The body of a hanging block clamp ties the clamp cylinder's pedestal to two plates that carry the jaws. Datum: middle of the top face, x lengthwise, z up.

- Pedestal on top: spigot 60 mm across, pointing down through the face; four M8 screws on a 56.5 mm square, fitted from below.
- Jaw plates: steel, 6 mm, inner faces at x = ±150, reaching up inside the body.
- Load: the pedestal pulls up with 3.7 kN, the plates pull down.
- Handle: 20 mm steel tube, legs at x = ±190, against the plane y = 140, from z = −85 upward.
- Valves, M4 screws. On top at (x, y) = (−123, −4), (−97, 54), (6, 108), (64, 82). On the side y = −140 at (x, z) = (−87, −19), (−113, −77).
- Knocks from concrete, damp. 200 a year.

Between the jaw plates the body is a beam 300 mm long, pulled up in the middle: 3.7 × 0.3 / 4 = 0.28 kN m. A flat 5 mm plate, 280 mm wide less the spigot's hole, would see 303 MPa. With both long sides folded down to a depth of 95 mm, this lengthwise stress falls to about 12. The top must still carry the pull out to the walls and jaw plates. Taken as a round plate 300 mm across, free to tilt at its rim and stiff within the screws' 80 mm circle, it sees about 210 MPa, against a yield point of 355.

So the head is a channel, 320 × 280 × 95 mm, laser-cut from one S355 sheet and bent twice at a 10 mm inside radius. Its walls also give the jaw plates long welds and hold the side valve.

The handle is wider than the body. On that side only, the wall runs out into two tabs, 42 mm long and 45 mm high, for its legs. The top has a 60.4 mm hole for the spigot and four of 9 mm for the screws. The valves' M4 threads are tapped straight into the 5 mm sheet. The side valve's upper hole, at z = −19, has its edge only 2 mm from the bend and would be pulled out of shape if cut in the flat: it must be drilled and tapped after bending.

CAD program (CadQuery, mm):

```python
"""Clamp head."""

import cadquery as cq

WELD_GAP = 0.2  # here the clearance all round the pedestal's spigot, which isn't welded
CLEARANCE = {4: 4.5, 5: 5.5, 6: 6.6, 8: 9, 10: 11, 16: 17}  # ISO 273 holes
GRIP_SQUARE = 56.5
GRIP_SCREW = 8
PEDESTAL_SPIGOT = (60, 18)
HEAD_L, HEAD_W, HEAD_H = 320, 280, 95
HEAD_T, HEAD_BEND = 5, 10
TAB_L, TAB_H = 42, 45  # the handle's seats
VALVE_SCREW = 4
VALVE_HOLES = [(-24, 13), (34, -13)]
LIFT_VALVE_AT, CLAMP_VALVE_AT = (-110, 20), (-100, -43)
GRIP_VALVE_AT = (30, 95)  # behind the pedestal, within the handle's bow

LIFT_VALVE = cq.Plane((*LIFT_VALVE_AT, 0), (0, 1, 0), (0, 0, 1))
GRIP_VALVE = cq.Plane((*GRIP_VALVE_AT, 0), (1, 0, 0), (0, 0, 1))
CLAMP_VALVE = cq.Plane((CLAMP_VALVE_AT[0], -HEAD_W / 2, CLAMP_VALVE_AT[1]), (0, 0, -1), (0, -1, 0))
VALVE_SEATS = (LIFT_VALVE, GRIP_VALVE, CLAMP_VALVE)

knee = HEAD_T + HEAD_BEND
outer = HEAD_W / 2
inner = outer - HEAD_T

# The bent sheet: top, bends and walls
head = (
    cq.Workplane("YZ")
    .moveTo(-outer, -HEAD_H)
    .lineTo(-outer, -knee)
    .tangentArcPoint((knee, knee))
    .lineTo(outer - knee, 0)
    .tangentArcPoint((knee, -knee))
    .lineTo(outer, -HEAD_H)
    .lineTo(inner, -HEAD_H)
    .lineTo(inner, -knee)
    .tangentArcPoint((-HEAD_BEND, HEAD_BEND))
    .lineTo(knee - outer, -HEAD_T)
    .tangentArcPoint((-HEAD_BEND, -HEAD_BEND))
    .lineTo(-inner, -HEAD_H)
    .close()
    .extrude(HEAD_L / 2, both=True)
)

# The tabs, on the rear wall
tabs = (
    cq.Workplane("XZ", origin=(0, outer, TAB_H / 2 - HEAD_H))
    .rect(HEAD_L + 2 * TAB_L, TAB_H)
    .extrude(HEAD_T)
)
head = head.union(tabs).edges("|Y").edges(">Y").fillet(HEAD_T)

# The pedestal's spigot and the grip's screws
head = head.cut(
    cq.Workplane("XY").circle(PEDESTAL_SPIGOT[0] / 2 + WELD_GAP).extrude(-HEAD_T)
).cut(
    cq.Workplane("XY")
    .rarray(GRIP_SQUARE, GRIP_SQUARE, 2, 2)
    .circle(CLEARANCE[GRIP_SCREW] / 2)
    .extrude(-HEAD_T)
)

for valve in VALVE_SEATS:
    head = head.cut(
        cq.Workplane(valve).pushPoints(VALVE_HOLES).circle(VALVE_SCREW / 2).extrude(-HEAD_T)
    )

result = head
```
